- Ties the head of an open portal to a lift tower; one beam on each side.
- Datum: the tower post's face, at the posts' outer side.
- The portal post's facing side is 925 mm away. Both posts are 50 mm wide across the beam.
- The beam's outer side lies flush with the posts, and its top at 1,965 mm above the floor.
- On one of the two, a 6 mm plate with electrics and valves is welded to the inner side. It must not stand past the posts' inner faces.
- Loads: 190 N of pull along the beam, and 10 kg from the plate, at worst at mid-length.
- Wiped down daily; no pockets for water.
- Needed: 40 a year.

The width comes first. The posts are 50 mm wide and the plate takes 6, so a 40 mm tube leaves 4 mm to spare. I stand the section upright at 60 mm, because the hanging weight bends it that way.

With 2 mm walls, 98 N at mid-length gives 23 N·m over about 6,100 mm³, under 4 MPa. The 190 N pull adds less than 1 MPa. Strength is therefore no issue, and the wall is chosen to weld easily.

The beam is 304 tube, sawn square to 925 mm and welded to both posts. That closes its ends against water. A 4 mm hole in the lower wall lets hot air out while the last seam is made.

The part in CadQuery (millimetres):

```python
"""Portal beam, drawn about its middle with z up.

The tower post's face is at x = 462.5; the posts' outer side is at y = 20 on one beam and y = -20 on the other.
"""

import cadquery as cq


def vent(height, wall=2):
    """Lets the air out of a tube that is welded shut."""
    return cq.Workplane("XY", origin=(0, 0, -height / 2)).circle(4 / 2).extrude(wall)


TUBE = 50
WALL = 2
PORTAL_X = -950
BEAM_H = 60
BEAM_W = 40
length = -PORTAL_X - TUBE / 2

bore = (
    cq.Workplane("XY")
    .box(length, BEAM_W - 2 * WALL, BEAM_H - 2 * WALL)
    .edges("|X")
    .fillet(WALL)
)

result = (
    cq.Workplane("XY")
    .box(length, BEAM_W, BEAM_H)
    .edges("|X")
    .fillet(2 * WALL)
    .cut(bore)
    .cut(vent(BEAM_H, WALL))
)
```
